- Rear half of the guide that keeps a hoist's chain in its wheel and leads the slack strand away. It meets the front half on the chain's middle plane.
- Positions from the wheel's axis, x to the load side, z up.
- Housing pocket, open below: x -53.9 to 32.1, z -52.5 to 30 mm, 12 mm deep from the middle plane, corners 10.5 mm.
- Wheel: 44 mm across, 22 mm wide. Its shaft is put through after the guide is in the pocket.
- Chain 4 x 12 mm, links 13.4 mm wide, alternately flat and on edge. Load strand at x 19.1, slack outlet at x -43.4.
- Steel stripper, 4 mm thick, on the middle plane; 4 mm pins at x 0, z -30 and -44.
- A steel plate below takes side pulls.
- Chain speed 8 m/min; oil, dust, damp.
- 2,000 a year.

Chain slides here but doesn't pull hard, since the steel plate takes the side loads. Acetal runs well against steel, doesn't rust and hardly swells in the damp. The curved channels would be slow to mill, so I mould them.

Each channel has two levels, because the links alternate. A wide one, 2.6 mm deep, takes links in the middle plane. A narrow one, 7.4 mm deep, takes those that stand across it. For the load strand the wide level measures 15 mm, 1.6 mm more than a link. Toward the plate the channels flare, so that links find their way in.

Beside the wheel only 1 mm of the pocket is left, too little for a wall. The guide is therefore open right through, 45 mm across, and the shaft's parts reach the wheel there.

The stripper lies in a seat 2 mm deep, half its thickness, and its pins sit in the guide. Behind the channels the block is cored out, with 2 mm ribs, since 11.9 mm of solid acetal would sink and warp. Most walls are about 2.6 mm. Behind the narrow levels 4.5 mm remain, though, and the edge outside the load strand is 5.2 mm thick and 5.7 mm wide. These places will sink more and may bow the part. The pocket leaves only 0.1 mm behind it, so the first mouldings must be checked for flatness.

The part in build123d (millimetres):

```python
"""Rear chain guide. Here y is up and z points to the front half; the wheel's axis is at x -19.1, y -10."""

import functools
import math
from build123d import *

UP = (0, 0, 1)
DOWN = (0, 0, -1)
DRAFT = 1
SHUT_OFF = 5  # the lean of faces on which the halves of a mould meet
POCKET_X, POCKET_W, POCKET_TOP, POCKET_MOUTH, POCKET_CORNER = (-73, 13), 24, 20, -62.5, 10.5  # for the chain guide
ENTRY_LEAD = 1.5
OUTPUT = (-19.1, -10)
WIRE = 4
PITCH = 12
LINK_W = 13.4
CHAIN_WHEEL_D = 44
CHUTE = (20, 32, 32, 30, 15)  # lean of each link on the way to the container
SLACK_X = -62.5
STRIPPER_PINS = [(OUTPUT[0], -40), (OUTPUT[0], -54)]


def polar(radius, angle, centre=(0, 0)):
    return centre[0] + radius * math.cos(math.radians(angle)), centre[1] + radius * math.sin(math.radians(angle))


def level(z, centres):
    return [(x, y, z) for x, y in centres]


def lean(depth, angle=DRAFT):
    return abs(depth) * math.tan(math.radians(angle))


def outline(corners):
    """A polygon of (u, v) or (u, v, corner radius)."""
    points = [c[:2] for c in corners]
    if sum(a[0] * b[1] - b[0] * a[1] for a, b in zip(points, points[1:] + points[:1])) < 0:
        points.reverse()
    with BuildSketch() as flat:
        Polygon(*points, align=None)
        for u, v, *radius in corners:
            if radius and radius[0]:
                fillet(flat.vertices().sort_by_distance((u, v, 0))[0], radius[0])
    return flat.sketch


def window(u, v, radius=0):
    """A rectangle between two u and two v."""
    return outline([(u[0], v[0], radius), (u[1], v[0], radius), (u[1], v[1], radius), (u[0], v[1], radius)])


def boss(places, way, d, length, draft=0, mode=Mode.ADD):
    """Round bosses, d across where they start; with draft they widen along way."""
    foot = (Align.CENTER, Align.CENTER, Align.MIN)
    with Locations(*[Plane(place, z_dir=way) for place in places]):
        if draft:
            Cone(d / 2, d / 2 + lean(length, draft), length, align=foot, mode=mode)
        else:
            Cylinder(d / 2, length, align=foot, mode=mode)


def tapered(plane, sketch, length, angle=DRAFT, edge=0):
    """A sketch drawn out with draft, against the plane's normal if length is negative; edge rounds the far end."""
    solids = []
    for face in sketch.faces():
        with BuildPart() as part:
            extrude(face, amount=abs(length), dir=UP)
            draft(part.faces() - part.faces().filter_by(Plane.XY), Plane.XY, angle)
            if edge:
                fillet(part.edges().group_by(Axis.Z)[-1], edge)
        solids.append(part.solid() if length > 0 else part.solid().mirror(Plane.XY))
    return plane.location * Part(solids)


def chain_pocket(inset=0):
    return window((POCKET_X[0] + inset, POCKET_X[1] - inset), (inset - POCKET_W / 2, POCKET_W / 2 - inset), POCKET_CORNER - inset)


FLAT_SPAN, EDGE_SPAN = PITCH + WIRE, PITCH - WIRE  # between the joints of a link that lies in a pocket, and of one on edge
POCKET_R = math.sqrt(OUTPUT[0] ** 2 + (EDGE_SPAN / 2) ** 2 - (FLAT_SPAN / 2) ** 2)  # to the middle of a pocketed link


def chute_joints():
    """The slack strand's joints, from the last pocket to the outlet."""
    joints = [(OUTPUT[0] - POCKET_R, OUTPUT[1] - FLAT_SPAN / 2)]
    for k, angle in enumerate(CHUTE):
        joints.append(polar((FLAT_SPAN if k % 2 else EDGE_SPAN) - 0.05, 270 - angle, joints[-1]))
    return joints


def chain_ways(width):
    """Both strands' channels, from the wheel downward."""
    joints = chute_joints()
    with BuildSketch() as flat:
        with BuildLine():
            Polyline((joints[0][0] - 0.5, OUTPUT[1]), joints[0], joints[1], joints[4], (SLACK_X, POCKET_MOUTH - 8))
            offset(amount=width / 2 + 0.4)
        make_face()
        with Locations((-0.4, (OUTPUT[1] + POCKET_MOUTH - 8) / 2)):
            SlotCenterToCenter(OUTPUT[1] - POCKET_MOUTH + 8, width + 0.4, rotation=90)
    return flat.sketch


def stripper_outline(play=0):
    x, z = OUTPUT
    return outline([(x - 3 - play, z - 12.3, 1), (x + 8 + play, z - 9.5, 0.6), (x + 9 + play, POCKET_MOUTH - 5 * play), (x - 8 - play, POCKET_MOUTH - 5 * play), (x - 8 - play, z - 20, 3)])


GUIDE_T, GUIDE_WALL, GUIDE_PLAY = POCKET_W / 2 - 0.1, 2.6, 0.15
GUIDE_WAYS = ((LINK_W + 1.2, WIRE / 2 + 0.6), (WIRE + 2, LINK_W / 2 + 0.7))  # width and depth, for the links on edge and for those that lie flat
GUIDE_BORE, GUIDE_TRACK, GUIDE_RIBS = CHAIN_WHEEL_D + 1, 54, (-60, (1, -19))
GUIDE_MOUTHS, GUIDE_FLARE_L = (-0.4, SLACK_X + 2), 4  # where the channels flare out toward the entry plate


def guide_outline(inset):
    return window((POCKET_X[0] + inset, POCKET_X[1] - inset), (POCKET_MOUTH + inset - GUIDE_PLAY, POCKET_TOP - inset), 1)


def guide_mouth(x, z, half, depth, angle):
    """A section through half a channel."""
    return Plane.XZ.offset(-z) * outline([(x - half - lean(depth, angle), 0), (x + half + lean(depth, angle), 0), (x + half, depth), (x - half, depth)])


@functools.cache
def guide_ways():
    """The room for wheel, chain and stripper in one half of the guide."""
    (wide, shallow), (narrow, deep) = GUIDE_WAYS
    with BuildPart() as part:
        boss([(*OUTPUT, GUIDE_T)], DOWN, GUIDE_BORE, GUIDE_T, DRAFT)
        boss([(*OUTPUT, shallow)], DOWN, GUIDE_TRACK, shallow, DRAFT)
        add(tapered(Plane.XY, chain_ways(wide), shallow))
        add(tapered(Plane.XY, chain_ways(narrow + 2 * lean(deep)), deep))
        for x in GUIDE_MOUTHS:
            for width, depth in GUIDE_WAYS:
                loft([guide_mouth(x, POCKET_MOUTH + rise, width / 2 + flare, depth + flare, angle) for rise, flare, angle in ((-2, ENTRY_LEAD + 1, SHUT_OFF), (GUIDE_FLARE_L, -0.5, DRAFT))])
        add(tapered(Plane.XY, stripper_outline(0.2), WIRE / 2))
        boss(level(GUIDE_T, STRIPPER_PINS), DOWN, 4.05, GUIDE_T, DRAFT / 2)
        split(bisect_by=Plane((0, POCKET_MOUTH, GUIDE_T), z_dir=(0, *polar(1, -SHUT_OFF))))  # the mould's halves meet on this slope, just outside the mouths
    return part.part


def guide_pockets(way, wheel, *solid):
    """What can be cored out behind a channel of that width, between the ribs."""
    x, zs = GUIDE_RIBS
    with BuildSketch() as flat:
        add(guide_outline(GUIDE_WALL + GUIDE_PLAY))
        for shape in (chain_ways(way + 2 * GUIDE_WALL), window((x - 1, x + 1), (-70, 30)), *[window((-80, OUTPUT[0]), (z - 1, z + 1)) for z in zs], *solid):
            add(shape, mode=Mode.SUBTRACT)
        with Locations(OUTPUT):
            Circle(wheel / 2 + GUIDE_WALL, mode=Mode.SUBTRACT)
    return Sketch([face for face in flat.faces() if face.area > 45])


def guide_half():
    """z = 0 is where the halves meet."""
    (wide, shallow), (narrow, _) = GUIDE_WAYS
    x, floor = OUTPUT[0], shallow + GUIDE_WALL
    with BuildPart() as part:
        add(tapered(Plane.XY, guide_outline(GUIDE_PLAY), GUIDE_T, DRAFT / 2))
        extrude(Plane.XZ * chain_pocket(0.1), amount=-POCKET_MOUTH + 1, both=True, mode=Mode.INTERSECT)
        add(guide_ways(), mode=Mode.SUBTRACT)
        add(tapered(Plane.XY.offset(floor), guide_pockets(narrow, GUIDE_BORE, window((x - 1.2, x + 1.2), (-70, -20)), *[Pos(pin) * Face(Wire.make_circle(3.8)) for pin in STRIPPER_PINS]), GUIDE_T - floor, -DRAFT), mode=Mode.SUBTRACT)
        add(tapered(Plane.XY.offset(floor), guide_pockets(wide, GUIDE_TRACK, window((x - 11, x + 12), (-70, -20))), GUIDE_WALL - floor), mode=Mode.SUBTRACT)
    return part.part


with BuildPart() as part:
    mirror(guide_half(), about=Plane.XY)

result = part.part
```
